Fingers and ballast must stay out of a track robot's belt drive, and this is the lower half of its guard, 20 a year. The datum is the motor shaft where it leaves the face of its bracket; the axle lies 125 mm along the belt and may shift 2 mm either way when the belt is tensioned.

The largest pulley flange is 71 mm across and ends 30 mm out from the bracket's face. At the axle, a hub 46 mm across reaches 10 mm behind that face, and the axle itself is 31 mm. The bracket stands plumb, while the belt drops 9° toward the axle. It is 16 mm thick and closes the back as far as 38 mm beyond the motor shaft and 38 below it, its edge turned 9° from square to the belt. An upper half meets this one in the plane of both shafts, with screws of 2.9 mm at -45 and 170 mm along the belt, 17.5 mm out from the face. It must come off downward.

Twenty odd-shaped tubs a year don't pay for a mould, so this is printed in PA12, with walls of 2.5 mm.

The tub is 207 mm long and 41 deep below the shafts' line, with 22 mm corners. That leaves at least 3 mm round the 71 mm flange, and still 1 mm when the axle is at the end of its shift. It reaches 35 mm out from the bracket, so the end wall clears the flange by 2.5.

Past and below the bracket it also extends 18 mm backward, to enclose the hub; the rest of that side is cut away along the bracket's edges with 0.5 of play. Half of a 37 mm hole in each side wall passes the axle, again with 3 mm around it. Two lugs, 4 mm thick with 3.4 mm holes, take the screws from below, so the tub drops straight off.

The bracket's lower edge climbs away from the tub's floor at 9°. A back cut away right down through the floor would leave a wedge there 44 mm long and up to 7 high, open to fingertips and ballast, with the belt's edge only 2.5 mm inside. So the cut for the bracket ends 38.5 mm below the motor shaft, parallel to that lower edge, and floor and back wall run on under the bracket. The floor's run starts level with the shaft, where the wedge begins and the floor is 2 mm thick; any further forward it would taper to a feather edge.

Rain that gets in round the axle gathers at that end, which hangs lowest. With no way out it would rise to the gap under the bracket, 22 mm deep and 17 mm up the flange, so the floor has a 5 mm drain hole at its lowest point, 147 mm along the belt.

The part in build123d (millimetres):

```python
"""Guard pan."""

from build123d import *

UP = (0, 0, 1)
RIGHT = (1, 0, 0)
UNDER = (Align.CENTER, Align.CENTER, Align.MAX)
CLEAR = {3: 3.4, 4: 4.5, 5: 5.5, 6: 6.6, 8: 9}


def spots(out, points):
    """Places on a face whose outward normal is out: for its holes, and for the screws in them."""
    return [Plane(p, z_dir=out).location for p in points]


def grid(us, vs):
    return [(u, v) for u in us for v in vs]


def pair(half, about=0):
    return (about - half, about + half)


PULLEY_BORE = 31
BELT_PITCH = 5
BIG_TEETH = 40
DRIVE_BELT_TEETH = 90
DRIVE_SPAN = (DRIVE_BELT_TEETH - BIG_TEETH) * BELT_PITCH / 2
DRIVE_RISE = 9  # degrees, one tooth of the pulley: the belt rises from the axle to the motor
MOTOR_BRACKET_HALF = 38
TENSION = 4
GUARD_R = 41
GUARD_W = 35
GUARD_BACK = 18
GUARD_T = 2.5
GUARD_LUG_T = 4
GUARD_DRAIN_D = 5
GUARD_DRAIN_Y = 147  # the floor's lowest point, as the belt drops toward the axle


def holes(places, d, depth):
    with Locations(*places):
        Cylinder(d / 2, depth, align=UNDER, mode=Mode.SUBTRACT)


def block(xs, ys, zs, mode=Mode.ADD):
    with Locations((sum(xs) / 2, sum(ys) / 2, sum(zs) / 2)):
        Box(abs(xs[1] - xs[0]), abs(ys[1] - ys[0]), abs(zs[1] - zs[0]), mode=mode)


def flat(points, z=0):
    return spots(UP, [(x, y, z) for x, y in points])


GUARD_LUGS = grid([GUARD_W / 2], pair(DRIVE_SPAN / 2 + GUARD_R + 4, DRIVE_SPAN / 2))
PLUMB = Rot(DRIVE_RISE, 0, 0)  # the bracket, seen from the guard, which lies along the belt


def guard_half(way, lug):
    with BuildPart() as half:
        for wall, mode in ((0, Mode.ADD), (GUARD_T, Mode.SUBTRACT)):
            with BuildSketch(Plane.YZ.offset(wall - GUARD_BACK)):
                with Locations((DRIVE_SPAN / 2, 0)):
                    RectangleRounded(DRIVE_SPAN + 2 * (GUARD_R - wall), 2 * (GUARD_R - wall), 22 - wall)
            extrude(amount=GUARD_W + GUARD_BACK - 2 * wall, mode=mode)
        with Locations(PLUMB):  # the bracket closes this end
            block((-GUARD_BACK, 0), (-2 * GUARD_R, MOTOR_BRACKET_HALF + 0.5), (-MOTOR_BRACKET_HALF - 0.5, 2 * GUARD_R), Mode.SUBTRACT)
        block((-GUARD_BACK, 0), (-2 * GUARD_R, 0), pair(2 * GUARD_R), Mode.SUBTRACT)  # under the bracket the floor starts 2 thick, not as a feather edge
        holes(spots(RIGHT, [(GUARD_W, DRIVE_SPAN, 0)]), PULLEY_BORE + TENSION + 2, GUARD_W + GUARD_BACK)
        block(pair(GUARD_W), pair(2 * DRIVE_SPAN), (0, -way * GUARD_R), Mode.SUBTRACT)
        with BuildSketch():
            with Locations(*GUARD_LUGS):
                RectangleRounded(12, 11, 2)
        extrude(amount=way * lug)
    return half.part


with BuildPart() as pan:
    add(guard_half(-1, GUARD_LUG_T))
    holes(flat(GUARD_LUGS), CLEAR[3], GUARD_LUG_T)
    holes(flat([((GUARD_W - GUARD_BACK) / 2, GUARD_DRAIN_Y)]), GUARD_DRAIN_D, 2 * GUARD_R)

result = pan.part
```
